- Structural forearm of a 25 kg robot, housing two wrist motors beside a central cable pipe of 60 mm.
- Datum: rear joint face, x = 0, on the roll axis; y left, z up.
- Rear: centres in an 80 mm bore; ten M5 screws from behind on a 97 mm circle.
- Front: the wrist seats at x = 389. Eight M6 screws at (y, z) = (42, ±42), (8, ±56), (−24, ±56), (−93, ±67); 6 mm dowels at (48, 14), (−8, −44).
- Motors: 60 mm square, spigot 50, four M4 on 70, facing forward at (−65, 31) and (−68, −31). They must go in from the side.
- Side cover: seats at y = −78 on a 0.5 mm gasket; eight M4 screws at x = 26, 124, 239 and 358, z = ±68.
- Peak loads: bending 860 N m at the rear and 385 N m at the front; twist 300 N m.
- It enters a 250 mm square opening. Coolant; IP67 with its cover on.
- Light weight matters; 3,000 a year.

Weight out here loads every axis behind it, so the forearm is a thin aluminium shell. A356-T6 casts well in a permanent mould, which 3,000 a year repays. A sand core forms the inside. The mould parts at z = 0. Upright sides would bind in it, so the left side, the rear wall and the right edge of the front wall lean 2° and stand out 74 × tan 2° = 2.6 mm at the parting. The lean adds metal and takes none, so the cover's seat and the wrist's joint keep their full width, and the rear wall still lies 6 − 2.6 = 3.4 mm ahead of the joint face. The core follows the left side, which keeps at least 5 mm of wall there. The joint faces and the cover's seat are milled flat.

The shell is a trough 148 mm high with 5 mm walls, open on the right so that the motors can go in. Bending is easy for it: 860,000 × 74 / 8,000,000 = 8 MPa upright, and 860,000 × 92 / 4,500,000 = 18 MPa at the open edge when it is rolled a quarter turn. Twist is harder on an open section. With about 400 mm of wall, J is 400 × 5³ / 3 = 16,700 mm⁴, and 300 N m gives about 90 MPa before the end walls and cover help.

The front wall is 12 mm thick at the motors and holds motors, dowels and wrist, so that one wall locates them to each other. Near it the rims of the open side thicken to 7 mm and blend into the wall, because the wrist's moment enters there. The rear has a spigot for the 80 mm bore. Both end walls are bored 60.2 mm for the pipe.

CAD program (CadQuery, mm):

```python
"""Forearm. The rear joint face, x = 0 in the brief, lies at x = 276 here; y and z are the same."""

import math
import cadquery as cq


class Bolts:
    def __init__(self, size, length, grip, spots):  # grip: from the joint face to under the head
        self.size, self.length, self.grip, self.spots = size, length, grip, spots


def polar(radius, angle):
    return radius * math.cos(math.radians(angle)), radius * math.sin(math.radians(angle))


def circle(diameter, count, start=0):
    return tuple(polar(diameter / 2, start + 360 * k / count) for k in range(count))


PITCH = {4: 0.7, 5: 0.8}
TAP_DRILL = {4: 3.3, 5: 4.2}
CLEARANCE = {4: 4.5}
COUNTERBORE = {4: 8}
LEAD_IN = 0.5
DRILL_POINT = 140
JIG_POINT = 118
EDGE_BREAK = 0.4  # on the cut edges of large pieces that a hand meets; small pieces are tumbled
PILOT_PLAY = 0.03
ZERO_MARK = (3, 1.5)  # two of these dimples, one on each link, line up at the zero of each axis
WRIST_MOTOR_BOLTS = Bolts(4, 16, 7.5, circle(70, 4, 45))
WRIST_MOTOR_SPIGOT = 50
J4_BEARING_BORE = 80
FOREARM_BOLTS = Bolts(5, 100, 87.5, circle(97, 10))
SPUR_MODULE, PINION_TEETH, STUB_TEETH = 1, 27, 18
SPUR_PAIRS = {"J5": (STUB_TEETH, 41), "J6": (PINION_TEETH, 33)}
SPUR_CENTRES = {axis: SPUR_MODULE * (pinion + wheel) / 2 for axis, (pinion, wheel) in SPUR_PAIRS.items()}
PIPE_HOLE = 60.2
FOREARM_ROOT = cq.Plane(origin=(276, 0, 0), xDir=(0, 1, 0), normal=(-1, 0, 0))
ROOT_PAD, ROOT_SPIGOT, ROOT_BORE_DEPTH = 114, 8, 29
FOREARM_REAR, FOREARM_END, FOREARM_HEIGHT, FOREARM_LEFT, FOREARM_RIGHT = 282, 665, 148, 68, -123
FOREARM_CORNER, FOREARM_WALL, END_WALL = 36, 5, 12
MOULD_DRAFT = 2  # on the cast faces that lie along the draw; the mould parts at z = 0
HAUNCH_WALL, HAUNCH_LENGTH, HAUNCH_TAPER, HAUNCH_WIDTH, HAUNCH_BLEND = 7, 30, 50, 22, 9  # the open side's rims thicken toward the end wall, where the wrist's moment enters them
SIDE = -78
SIDE_SEAT = cq.Plane.named("XZ", (0, SIDE, 0))
SIDE_BOLTS = Bolts(4, 16, 8, tuple((x, z) for z in (68, -68) for x in (302, 400, 515, 634)))
FOREARM_MARK = cq.Plane.named("XY", (292, 0, FOREARM_HEIGHT / 2))
FOREARM_FRONT = cq.Plane.named("YZ", (FOREARM_END, 0, 0))
WRIST_OFFSET = 28
PINION_SPOTS = [(-94, WRIST_OFFSET), (-98, -WRIST_OFFSET)]  # (y, z) of the wrist's two pinion shafts, J5 and J6; each motor drives one through a pair of spur gears
SPUR_LEAN = 6  # the motors lie this many degrees further out than their pinion shafts
MOTOR_SPOTS = [(y + polar(SPUR_CENTRES[axis], SPUR_LEAN)[0], z + math.copysign(polar(SPUR_CENTRES[axis], SPUR_LEAN)[1], z)) for axis, (y, z) in zip(("J5", "J6"), PINION_SPOTS)]
MOTOR_PAD, MOTOR_PAD_RISE = (-34, 120), 2  # its inner edge and height
EAR_SPOTS = ((-93, 67), (-93, -67))
WRIST_BOLTS = Bolts(6, 25, 15, ((42, 42), (42, -42), (8, 56), (8, -56), (-24, 56), (-24, -56)) + EAR_SPOTS)
DOWEL, DOWEL_SPOTS = (6, 16), ((48, 14), (-8, -44))


def slab(plane, points, start, end):
    """Extrudes an outline of (u, v) or (u, v, corner radius)."""
    outline = cq.Sketch().polygon([p[:2] for p in points + points[:1]])
    for u, v, *corner in points:
        if corner and corner[0]:
            outline = outline.reset().vertices(cq.NearestToPointSelector((u, v, 0))).fillet(corner[0])
    return cq.Workplane(plane).workplane(offset=start).placeSketch(outline.reset()).extrude(end - start)


def point_length(diameter, angle=DRILL_POINT):
    return diameter / 2 / math.tan(math.radians(angle / 2))


def sunk(body, plane, spots, line):
    """Cuts a round hole with an outline of (radius, height) at each spot."""
    hole = cq.Workplane("XZ").polyline(line).close().revolve(360, (0, 0, 0), (0, 1, 0)).val()
    return body.copyWorkplane(cq.Workplane(plane)).pushPoints(spots).cutEach(lambda loc: hole.moved(loc), True)


def thread_depths(bolts):
    """How deep a blind hole is tapped and drilled."""
    thread = math.ceil(bolts.length - bolts.grip + 1.5 * PITCH[bolts.size])
    return thread, thread + 2 * PITCH[bolts.size]


def tapped(body, plane, bolts):
    (thread, depth), r, core = thread_depths(bolts), bolts.size / 2, TAP_DRILL[bolts.size] / 2
    return sunk(body, plane, bolts.spots, [(0, 0), (r, 0), (r, -thread), (core, -thread), (core, -depth), (0, -depth - point_length(2 * core))])


FRONT = cq.Plane.named("YZ")


def lean(half):
    """How far a drafted face of that half height stands out at the parting."""
    return half * math.tan(math.radians(MOULD_DRAFT))


def trough(right, left, half, corner, right_corner=0):
    """A side with rounded corners is cast, and leans out to the parting; a side with sharp ones is flat."""
    right_ridge, left_ridge = [(right - lean(half), 0)] * bool(right_corner), [(left + lean(half), 0)] * bool(corner)
    return [(right, half, right_corner), *right_ridge, (right, -half, right_corner), (left, -half, corner), *left_ridge, (left, half, corner)]


def forearm_casting():
    half, wall_at = FOREARM_HEIGHT / 2, FOREARM_END - END_WALL + MOTOR_PAD_RISE
    thin, thick, knee = half - FOREARM_WALL, half - HAUNCH_WALL, wall_at - HAUNCH_LENGTH
    haunch = [(knee - HAUNCH_TAPER, thin, 0), (knee, thick, 0), (wall_at, thick, HAUNCH_BLEND), (wall_at, thick - HAUNCH_BLEND - 1, 0), (wall_at + 1, thin, 0)]
    # The upper half, with its rear wall leaning too, is rounded and then mirrored at the parting
    upper = [(FOREARM_REAR - lean(half), 0), (FOREARM_END, 0), (FOREARM_END, 2 * half), (FOREARM_REAR + lean(half), 2 * half)]
    casting = (
        slab(FRONT, trough(SIDE, FOREARM_LEFT, half, FOREARM_CORNER), FOREARM_REAR - 10, wall_at)
        .intersect(slab(SIDE_SEAT, upper, -200, 10))
        .faces("<X").edges("not(<Z or <Y)").fillet(8)
        .mirror("XY", union=True)
        .union(slab(FRONT, trough(FOREARM_RIGHT, FOREARM_LEFT, half, FOREARM_CORNER, 30), wall_at, FOREARM_END))
        .cut(slab(FRONT, trough(SIDE, FOREARM_LEFT - FOREARM_WALL, half - FOREARM_WALL, FOREARM_CORNER - FOREARM_WALL), FOREARM_REAR + 14, wall_at))
    )
    bosses = cq.Workplane(SIDE_SEAT).pushPoints(SIDE_BOLTS.spots).rect(14, 10).extrude(-22).edges("|Y").fillet(4)
    casting = (
        casting.union(bosses)
        .union(slab(FRONT, trough(FOREARM_RIGHT, SIDE, half, 0, 30), FOREARM_END - END_WALL, wall_at))
        .union(slab(FRONT, trough(SIDE, MOTOR_PAD[0], MOTOR_PAD[1] / 2, 0), FOREARM_END - END_WALL, wall_at))
    )
    for sign in (1, -1):
        casting = casting.union(slab(SIDE_SEAT, [(x, sign * z, blend) for x, z, blend in haunch], -HAUNCH_WIDTH, 0))
    return (
        casting.union(cq.Workplane(FOREARM_ROOT).circle(ROOT_PAD / 2).extrude(-10))
        .union(cq.Workplane(FOREARM_ROOT).circle((J4_BEARING_BORE - PILOT_PLAY) / 2).extrude(ROOT_SPIGOT))
    )


def cover_seat_edges(forearm):
    """The outer edges of the side cover's seat."""
    return (
        forearm.faces("|Y").filter(lambda f: abs(f.Center().y - SIDE) < 0.001)
        .edges().filter(lambda e: abs(e.Center().z) > FOREARM_HEIGHT / 2 - 1 or e.Center().x < FOREARM_REAR + FOREARM_WALL)
    )


forearm = forearm_casting().edges("<X").chamfer(LEAD_IN)

# the ridge at the parting is too blunt for a chamfer to turn, so one half is chamfered and mirrored
forearm = forearm.intersect(cq.Workplane("XY").box(1000, 400, 100, centered=(False, True, False)))
hand_edges = forearm.faces(">X").edges().vals() + cover_seat_edges(forearm).vals()
forearm = (
    forearm.newObject([e for e in hand_edges if e.Center().z > 0.1])
    .chamfer(EDGE_BREAK)
    .mirror("XY", union=True)
)

forearm = (
    forearm.copyWorkplane(cq.Workplane(FOREARM_ROOT).workplane(offset=ROOT_SPIGOT))
    .pushPoints([(0, 0)])
    .cskHole(PIPE_HOLE, PIPE_HOLE + 2 * LEAD_IN, 90, ROOT_BORE_DEPTH)
)
motor_bolt_spots = [(y + u, z + v) for y, z in MOTOR_SPOTS for u, v in WRIST_MOTOR_BOLTS.spots]
forearm = (
    forearm.copyWorkplane(cq.Workplane(FOREARM_FRONT))
    .pushPoints([(0, 0)])
    .cskHole(PIPE_HOLE, PIPE_HOLE + 2 * LEAD_IN, 90, END_WALL)
    .pushPoints(MOTOR_SPOTS)
    .cskHole(WRIST_MOTOR_SPIGOT, WRIST_MOTOR_SPIGOT + 2 * LEAD_IN, 90, END_WALL)
    .pushPoints(motor_bolt_spots)
    .cboreHole(CLEARANCE[WRIST_MOTOR_BOLTS.size], COUNTERBORE[WRIST_MOTOR_BOLTS.size], END_WALL - WRIST_MOTOR_BOLTS.grip, END_WALL)
    .pushPoints(DOWEL_SPOTS)
    .hole(DOWEL[0], END_WALL)
    .pushPoints(WRIST_BOLTS.spots)
    .hole(WRIST_BOLTS.size, END_WALL)
)
forearm = tapped(forearm, FOREARM_ROOT, FOREARM_BOLTS)
forearm = tapped(forearm, SIDE_SEAT, SIDE_BOLTS)

mark_radius, mark_depth = ZERO_MARK[0] / 2, ZERO_MARK[1]
forearm = sunk(forearm, FOREARM_MARK, [(0, 0)], [(0, 1), (mark_radius, 1), (mark_radius, -mark_depth), (0, -mark_depth - point_length(ZERO_MARK[0], JIG_POINT))])

result = forearm
```
